- Turning lower half of an outdoor camera pan unit. Datum: pan axis and the housing's underside (mm).
- From below: a neck with a Ø60.96 spigot and six M4 screws on Ø70. It presses a bearing's Ø55 outer ring upward; the ring's top lies at z 2. A fixed post, up to Ø36, passes up the middle.
- Worm drive inside: axis at y −33, z 22, and 16 above its base. Screws M4 at (±11, −50), dowels Ø4 at (±19, −50). Its motor reaches y −54.2.
- Circuit board 96 × 62, centred at y 23, on M3 spacers at (±43, −3) and (±43, 49).
- Upper half joins at z 72: M4 at (±55, −10) and (±55, 51), dowels Ø4 at (±55, 26).
- Outside room: 128 square.
- Load: 150 N at z 371, or 56 N m. IP54. 150 a year.

The worm's base must lie at z 22 − 16 = 6, so the floor is 6 mm thick. It also has to hold the gear centres and clamp the bearing, which is why I mill the housing from solid 6061 rather than fold or weld it.

Outside it is 120 mm square with R10 corners. The motor and the board both reach about 54 mm from the axis, so the cavity is 114 mm long and the front and rear walls are 3 mm. The side walls are 10 mm, because the joint's M4 threads and dowels stand in them.

Underneath, a Ø61 recess 2 mm deep centres the neck. The hole above it is only Ø47, which leaves a shoulder for the bearing's outer ring.

Six screws on Ø70 share the 56 N m; the worst sees 4 × 56 / (6 × 0.07) = 533 N, with 5.5 mm of thread engaged. The bottom edge has a 6 mm chamfer.

CAD program (CadQuery, mm):

```python
"""Lower housing. The pan axis is x = y = 0; the underside, the brief's z 0, lies at z 683 here."""

import math
import cadquery as cq

BOARD_INSET = 5
BODY = 120
BODY_R = 10
BODY_Z = 683
SPLIT_Z = 755
BODY_FLOOR_Z = 689
LOWER_ROOM = (100, 114, 8)
BODY_SCREWS, BODY_DOWELS = [(x, y) for x in (-55, 55) for y in (-10, 51)], [(-55, 26), (55, 26)]
PAN_BEARING = (30, 55, 10)
PAN_BEARING_Z, NECK_PCD, NECK_SPIGOT, NECK_BORE = 675, 70, 61, 47
MODULE = 1
TEETH = 50
WORM_PITCH_D = 16
WORM_CENTRES = (WORM_PITCH_D + MODULE * TEETH) / 2
BASE_SCREWS, BASE_DOWELS = [(-11, -17), (11, -17)], [(-19, -17), (19, -17)]  # both dowels fix the centres, and the second takes the worm's thrust
PAN_BOARD = (96, 62)
PAN_BOARD_Y = 23
PITCH = {2: 0.4, 2.5: 0.45, 3: 0.5, 4: 0.7, 5: 0.8, 6: 1, 8: 1.25}
CLEAR = {2: 2.4, 2.5: 2.9, 3: 3.4, 4: 4.5, 5: 5.5, 6: 6.6, 8: 9}


def sin(angle):
    return math.sin(math.radians(angle))


def cos(angle):
    return math.cos(math.radians(angle))


def circle_of(pcd, count, start=45):
    return [(pcd / 2 * cos(start + k * 360 / count), pcd / 2 * sin(start + k * 360 / count)) for k in range(count)]


def level(z):
    """A level plane that looks up."""
    return cq.Workplane("XY", origin=(0, 0, z))


def rounded(size, z, height):
    """An upright block (width, height, corner radius) that stands on z."""
    return level(z).rect(size[0], size[1]).extrude(height).edges("|Z").fillet(size[2])


def holes(body, z, points, d, depth):
    """Holes that go down from z."""
    return body.cut(level(z).pushPoints(points).circle(d / 2).extrude(-depth))


def blind_threads(body, z, points, d, depth):
    """Tapped holes, drilled two pitches deeper than their thread."""
    body = holes(body, z, points, d, depth)
    return holes(body, z, points, d - PITCH[d], depth + 2 * PITCH[d])


def dowel_holes(body, z, points, d, depth):
    """Blind reamed holes, drilled a little deeper."""
    body = holes(body, z, points, d, depth + 0.5)
    return holes(body, z, points, d - 0.2, depth + 1.5)


def board_holes(size, at=(0, 0)):
    return [(at[0] + i * (size[0] / 2 - BOARD_INSET), at[1] + j * (size[1] / 2 - BOARD_INSET)) for i in (-1, 1) for j in (-1, 1)]


PAN_BEARING_TOP = PAN_BEARING_Z + PAN_BEARING[2]
NECK_SCREWS = circle_of(NECK_PCD, 6, 0)
PAN_MODULE_SCREWS, PAN_MODULE_DOWELS = ([(x, y - WORM_CENTRES) for x, y in points] for points in (BASE_SCREWS, BASE_DOWELS))
PAN_BOARD_SCREWS = board_holes(PAN_BOARD, (0, PAN_BOARD_Y))


def make_lower_housing():
    housing = rounded((BODY, BODY, BODY_R), BODY_Z, SPLIT_Z - BODY_Z).faces("<Z").edges().chamfer(6)
    housing = housing.cut(rounded(LOWER_ROOM, BODY_FLOOR_Z, SPLIT_Z - BODY_FLOOR_Z))
    floor, thick = BODY_FLOOR_Z, BODY_FLOOR_Z - BODY_Z
    housing = holes(housing, floor, [(0, 0)], NECK_BORE, thick)
    housing = holes(housing, PAN_BEARING_TOP, [(0, 0)], NECK_SPIGOT, PAN_BEARING_TOP - BODY_Z)
    housing = holes(housing, floor, NECK_SCREWS + PAN_MODULE_DOWELS, 4, thick)
    housing = holes(housing, floor, PAN_MODULE_SCREWS, CLEAR[4], thick)
    housing = holes(housing, floor, PAN_BOARD_SCREWS, 3, thick)
    housing = blind_threads(housing, SPLIT_Z, BODY_SCREWS, 4, 10)
    return dowel_holes(housing, SPLIT_Z, BODY_DOWELS, 4, 6)


result = make_lower_housing()
```
